A driven axle runs in two 6004 bearings (20 × 42 × 12 mm), one at each side plate of its frame. The plates are only 3 mm thick, too thin to hold a bearing, so each needs a seat.

Datum: the axle's axis and the plate's outer face.
- The plate has a 47.2 mm opening and three tapped M3 holes on a 58 mm circle.
- The bearing's outer side lies 2 mm inside the datum face, or 3 mm where it slides.
- Inward, the wheel begins at 21 mm. Screw heads inside the plate leave a radius of 40 mm.

At one end the bearing must be held both ways against 420 N along the axle. At the other it must be free to slide. Use the same part for both. The radial load reaches 1.1 kN. Make 6,000 a year; the area is washed.

Both ends share one part, so the seat has everything that the fixed bearing needs, and the sliding bearing leaves some of it unused.

It is turned from hollow bar in free-cutting steel 11SMnPb30 and zinc-plated. A 47 mm pilot centres it in the plate. A 68 mm flange, 3 mm thick, lies on the plate's inner face, with three 3.4 mm holes for M3 screws.

The 42 mm bore starts behind a 2 mm lip with a 38 mm opening. An outward push goes through the lip and flange into the plate. An inward push goes through a circlip in a 44.5 mm groove, and loads each screw with 420 / 3 = 140 N. At the sliding end the circlip is left out.

The body is 48 mm across, which leaves 3 mm of wall round the bearing and 1.75 mm at the groove. At 19 mm long it stops 2 mm short of the wheel.

The finish is passivated zinc plating, 8 to 12 µm thick, because a blackened finish does not suit a washed area. Washing takes off its oil, the steel then rusts, and rust in the bore would hold the bearing that must slide. The zinc takes 0.016 to 0.024 mm off the bore's diameter. The bore is therefore drawn as turned, at 42.03 mm, with a tolerance of 0 to +0.015 mm. After plating it measures 42.006 to 42.029 mm, so that the 42 mm bearing still slides.

CAD program (CadQuery, mm):

```python
"""Bearing carrier."""

import cadquery as cq

SHEET = 3
PLATE_THREAD = 3  # tapped through the plates
CLEAR = {3: 3.4, 4: 4.5, 5: 5.5, 6: 6.6, 8: 9}  # clearance holes
B6004 = (20, 42, 12)
CARRIER_PILOT, CARRIER_FLANGE, CARRIER_D, CARRIER_L, CARRIER_LIP, CARRIER_LIP_D, CARRIER_PCD = 47, 68, 48, 19, 2, 38, 58
CARRIER_GROOVE = (44.5, 1.85)
CARRIER_SEAT = B6004[1] + 0.03  # as turned: zinc takes up to 0.024 off, and the bearing must still slide
LEAD = 0.5

CARRIER_CLIP = CARRIER_LIP + B6004[2]

# pilot, flange and body, with a lead-in chamfer on each outside edge
carrier = (
    cq.Workplane("XY")
    .circle(CARRIER_PILOT / 2)
    .extrude(SHEET)
    .faces("<Z")
    .edges()
    .chamfer(LEAD)
    .union(
        cq.Workplane("XY", origin=(0, 0, SHEET))
        .circle(CARRIER_FLANGE / 2)
        .extrude(SHEET)
        .edges("%CIRCLE")
        .chamfer(LEAD)
    )
    .union(
        cq.Workplane("XY", origin=(0, 0, 2 * SHEET))
        .circle(CARRIER_D / 2)
        .extrude(CARRIER_L - 2 * SHEET)
    )
)

# bearing seat above the lip, then the lead-ins at its mouth
carrier = (
    carrier.faces(">Z")
    .workplane(origin=(0, 0, CARRIER_L))
    .cboreHole(CARRIER_LIP_D, CARRIER_SEAT, CARRIER_L - CARRIER_LIP)
    .faces(">Z")
    .edges()
    .chamfer(LEAD)
)

# circlip groove
carrier = carrier.cut(
    cq.Workplane("XY", origin=(0, 0, CARRIER_CLIP))
    .circle(CARRIER_GROOVE[0] / 2)
    .extrude(CARRIER_GROOVE[1])
)

# screw holes through the flange
carrier = (
    carrier.faces(">Z")
    .workplane(origin=(0, 0, CARRIER_L))
    .polarArray(CARRIER_PCD / 2, 0, 360, 3)
    .hole(CLEAR[PLATE_THREAD])
)

result = carrier
```
